Rear end wall for a battery box, 200 a year. Seen from outside, measure from the middle of the bottom edge.

The box's floor and sides are one 1.5 mm folded sheet, 690 mm wide outside, with 3 mm outer bend radii. The wall is welded over its end. The sides stand 274.5 mm high with 20 mm flanges turned in. Foam tape, 14 mm wide, must run on round the top to seal the lid.

The wall also carries:
- an isolator at x 265, height 192, with a 40 mm neck through the wall and M4 screws 36 mm each side
- a fuse holder at x 265, height 120, with M4 screws 50 mm each side
- four 4 mm leads, at x ±172 and heights 65 and 100, whose plugs need 20 mm holes
- two M5 screws for a neighbouring hood, at x ±180, height 144

Both units sit inside and are screwed from inside. A 35 mm tube, which bears half the 200 kg deck load, is welded across behind the top.

The wall is a flat sheet with one fold, laser-cut from 1.5 mm DC01 like the box, so the corner seams join equal thicknesses. It is the full 690 mm wide and covers the ends of the floor and sides. Its 3 mm corner radii follow the bends of the floor and of the side flanges.

The top flange is 20 mm deep and level with the sides' flanges, so the tape has an even seat. It is 648 mm wide, which leaves 1 mm to each side flange.

Beside the fold the wall runs up to 274.5 mm and covers the ends of the side flanges. The undersides of these lie at 273 mm, so a wall that stopped below the fold, at 270.5, would leave a hole 2.5 mm high and about 19 mm wide under each, outside the tape, and the top corners would leak. Relief cuts 1 mm wide and 4 mm deep part the corners from the fold. Once the wall is on the box, the corner seams run on over the ends of the side flanges, and the 1 mm slits, from the relief cuts to the inner edge of the top flange, are welded shut. All this is dressed flush for the tape.

The isolator's neck gets a 41 mm hole. Its screws and the fuse holder's go into M4 clinch nuts in 5.4 mm holes, so nobody has to hold a nut outside. The leads have 20 mm holes, which slit grommets close afterwards. The hood's M5 screws get 6.5 mm holes, since a folded hood and a welded box meet there.

The part in CadQuery (millimetres):

```python
"""Box back. The origin is the middle of the bottom edge, in the outer face; x runs to the right, seen from outside.

WALL_UNITS counts x the other way, and its heights and those named Z count from the floor, 300 below the origin.
"""

import cadquery as cq

SIDES = (-1, 1)
FRAME_TOP = 300
WIDE = {4: 5.2, 5: 6.5, 8: 10}  # clearance holes that take up the scatter of bends and welds
CLINCH_HOLE = {4: 5.4, 5: 6.4}
SHEET = 1.5
BEND = 2 * SHEET  # from a sheet's outer face to where its flat begins
BODY_W = 690
LID_Z = 578
RETURN = 20
GASKET_GAP = 2
WALL_H = LID_Z - SHEET - GASKET_GAP - FRAME_TOP
LOOM_Z = 400
LEAD_HOLE = 20
FAR_LEAD_X = 172
FAR_LEAD_Z = (LOOM_Z, 365)
COVER_Z = 462
COVER_H = COVER_Z - FRAME_TOP
TONGUE_SCREW = (180, 18)
WALL_UNITS = {"Main fuse": ((-265, 420), (84, 34, 24), (50, 0)), "Isolator": ((-265, 492), (56, 56, 36), (36, 0))}
WALL_UNITS["Isolator"] = ((-265, 492), (56, 56, 36), (36, 0))
ISOLATOR_NECK = 40


def pierce(body, d, points, depth=10):
    """Round holes that reach depth to each side of the plane y = 0."""
    return body.cut(cq.Workplane("XZ").pushPoints(points).circle(d / 2).extrude(depth, both=True))


def unit_screws(*units):
    return [(x + s * dx, y + s * dy) for (x, y), _, (dx, dy) in units for s in SIDES]


def end_wall():
    """A wall in the plane y = 0 whose top flange points to +y, between the flanges of the sides."""
    shoulder, width = WALL_H - BEND - 1, BODY_W / 2 - RETURN - 1
    wall = cq.Workplane("XZ").center(0, WALL_H / 2).rect(BODY_W, WALL_H).extrude(-SHEET).edges("|Y").fillet(BEND)
    # room for the fold and a relief cut, 1 wide, at each end, which is welded shut on the box
    notch = cq.Workplane("XZ").center(0, shoulder + BEND).rect(2 * (width + 1), 2 * BEND).extrude(-SHEET)
    flange = (
        cq.Workplane("YZ")
        .moveTo(RETURN, WALL_H)
        .lineTo(BEND, WALL_H)
        .tangentArcPoint((0, WALL_H - BEND), relative=False)
        .lineTo(0, shoulder)
        .lineTo(SHEET, shoulder)
        .lineTo(SHEET, WALL_H - BEND)
        .tangentArcPoint((BEND, WALL_H - SHEET), relative=False)
        .lineTo(RETURN, WALL_H - SHEET)
        .close()
        .extrude(width, both=True)
    )
    return wall.cut(notch).union(flange)


wall = end_wall()
wall = pierce(wall, LEAD_HOLE, [(s * FAR_LEAD_X, z - FRAME_TOP) for s in SIDES for z in FAR_LEAD_Z])
wall = pierce(wall, CLINCH_HOLE[4], [(-x, z - FRAME_TOP) for x, z in unit_screws(*WALL_UNITS.values())])
x, z = WALL_UNITS["Isolator"][0]
wall = pierce(wall, ISOLATOR_NECK + 1, [(-x, z - FRAME_TOP)])
wall = pierce(wall, WIDE[5], [(s * TONGUE_SCREW[0], COVER_H - TONGUE_SCREW[1]) for s in SIDES])

result = wall
```
